This shaft carries a track sprocket on a 350 kg tracked robot and turns it from a reducer. Distances run outward from the vehicle's middle.

- Reducer: hollow output, bore 35 mm, from 108 to 209 mm. Its keyway is 10 mm wide, with its bottom 20.8 mm from the axis.
- Two 6008 bearings (40 × 68 × 15): at 210–225 and 264–279 mm.
- Lip seal for a 40 mm shaft: at 283–290 mm.
- Sprocket hub: from 292 to 328 mm, with a bore tapering 1:10 on diameter from 39.9 to 36.3 mm. Its keyway is 10 mm wide, with its bottom 22.3 mm from the axis. A clamp washer with a 13.5 mm hole bears on its outer face.

Keys are 8 mm high with 0.3 mm of room above. Torque is 180 N m, 300 at peak, in both directions. The track pulls with up to 3.1 kN at 320 mm. Grit and water reach the outer end. We need 120 a year.

Torque reverses all day, so the hub must sit without play. The shaft's end is a 1:10 cone, and an M12 screw in a 30 mm deep thread draws the hub onto it. At 39 kN of pull and a friction of 0.12 the cone carries about 520 N m. The 32 mm key there only sets the angle.

In the reducer a key does the work. At 90 mm long it has 80 mm of straight flank, 3 mm of it in the output's keyway: 180 N m / 17.5 mm over 240 mm² is 43 MPa.

A 46 mm collar between the bearings gives each a shoulder. The outer 40 mm seat runs on under the seal.

I turn it from quenched and tempered 42CrMo4 and mill both keyways in one set-up, so that they line up. Beside the reducer keyway a 30 mm circle of metal remains; 300 N m puts 57 MPa of shear in it. The track's pull, 48.5 mm outside the outer bearing's middle, bends the 40 mm seat with 24 MPa.

The part in build123d (millimetres):

```python
"""Drive shaft."""

from math import cos, radians, sin, tan
from build123d import *

BEARINGS = {"7002": (15, 32, 9), "6005": (25, 47, 12), "6008": (40, 68, 15), "6204": (20, 47, 14), "6205": (25, 52, 15), "6804": (20, 32, 7), "71816": (80, 100, 10), "S08008X": (80, 96, 8)}
SNUG = 0.01
EDGE = 0.5  # lead-in on turned edges
HULL_X = 218
SIDE_T = 8
HULL_IN = HULL_X - SIDE_T
HUB_SEAT_X = 328
SHAFT_D = 35
CONE_X, CONE_TAPER, QUILL_X = 291, 10, 108
KEY_W = 10
KEY_DEPTH = 5
HUB_KEY = 32
QUILL_KEY = 90
KEYS = {HUB_KEY: (309, 14), QUILL_KEY: (159, SHAFT_D / 2 - KEY_DEPTH)}  # by length: its middle along the shaft, and its seat above the axis
OUTER_BEARING_X = 264
Z = Vector(0, 0, 1)
MIDDLE = [(0, 0)]


def polar(r, angle):
    return r * cos(radians(angle)), r * sin(radians(angle))


def corners(w, h):
    return [(a * w / 2, b * h / 2) for a, b in ((-1, -1), (1, -1), (1, 1), (-1, 1))]


def radial(angle, z, on=Plane.XY):
    """A plane on the axis at height z, whose normal points outward at that angle."""
    return Plane(on.location * Plane((0, 0, z), Z, (*polar(1, angle), 0)).location)


def outline(points):
    """A face through corners (x, y); a third number rounds the corner, or chamfers it if negative."""
    spots, ends, edges = [Vector(p[:2]) for p in points], [], []
    for k, (p, here) in enumerate(zip(points, spots)):
        back, on = (spots[k - 1] - here).normalized(), (spots[(k + 1) % len(spots)] - here).normalized()
        size = p[2] if len(p) > 2 else 0
        cut = size / tan(radians(back.get_angle(on) / 2)) if size > 0 else -size
        ends.append((here + back * cut, here + on * cut, size, -back))
    for (a, b, size, way), following in zip(ends, ends[1:] + ends[:1]):
        if size:
            edges.append(Edge.make_tangent_arc(a, way, b) if size > 0 else Edge.make_line(a, b))
        if (following[0] - b).length > 1e-6:
            edges.append(Edge.make_line(b, following[0]))
    return Face(Wire(edges))


def pad(face, z0, z1, on=Plane.XY, mode=Mode.ADD):
    """Extrudes a face, or a list of corners, from z0 to z1 above a plane."""
    face = outline(face) if isinstance(face, list) else face
    extrude(face.moved(on.offset(z0).location), amount=z1 - z0, dir=on.z_dir, mode=mode)


def boss(d, z0, z1, at=MIDDLE, on=Plane.XY, mode=Mode.ADD):
    with Locations(*[on.location * Pos(x, y, (z0 + z1) / 2) for x, y in at]):
        Cylinder(d / 2, abs(z1 - z0), mode=mode)


def drill(d, z0, z1, at=MIDDLE, on=Plane.XY):
    boss(d, z0, z1, at, on, Mode.SUBTRACT)


def turn(*profile, edge=EDGE, on=Plane.XY, mode=Mode.ADD):
    """Revolves corners (diameter, z) about the plane's normal, and breaks the square outside edges."""
    points = [(p[0] / 2, *p[1:]) for p in profile]
    spots = [Vector(p[:2]) for p in points]
    hand = sum(a.cross(b).Z for a, b in zip(spots, spots[1:] + spots[:1]))
    for k, here in enumerate(spots):
        a, b = here - spots[k - 1], spots[(k + 1) % len(spots)] - here
        if len(points[k]) == 2 and here.X and abs(a.dot(b)) < 1e-6 and a.cross(b).Z * hand > 0 and min(a.length, b.length) > 2.2 * edge:
            points[k] += (-edge,)
    revolve(outline(points).moved(on.location * Plane.XZ.location), Axis(on.origin, on.z_dir), mode=mode)


def steps(z, *lengths):
    """The corners of a stepped shaft or bore that starts at z: (diameter, where it ends), ..."""
    found = []
    for d, end in lengths:
        found, z = found + [(d, z), (d, end)], end
    return found


def key_outline(length, at=0):
    return [(x + at, y, KEY_W / 2) for x, y in corners(length, KEY_W)]


def cone(z):
    return round(BEARINGS["6008"][0] + SNUG - (z - CONE_X) / CONE_TAPER, 2), z


(bore, _, width), start, end = BEARINGS["6008"], QUILL_X + 3, HUB_SEAT_X - 1
with BuildPart() as axle:
    turn((0, start), *steps(start, (SHAFT_D - 0.02, HULL_IN - 1), (bore + SNUG, HULL_IN + width), (46, OUTER_BEARING_X), cone(CONE_X)), (*cone(end), -EDGE), (0, end))
    for length, (at, floor) in KEYS.items():
        pad(key_outline(length, at), floor, SHAFT_D, radial(0, 0), Mode.SUBTRACT)
    drill(12, end - 30, end)

result = axle.part
```
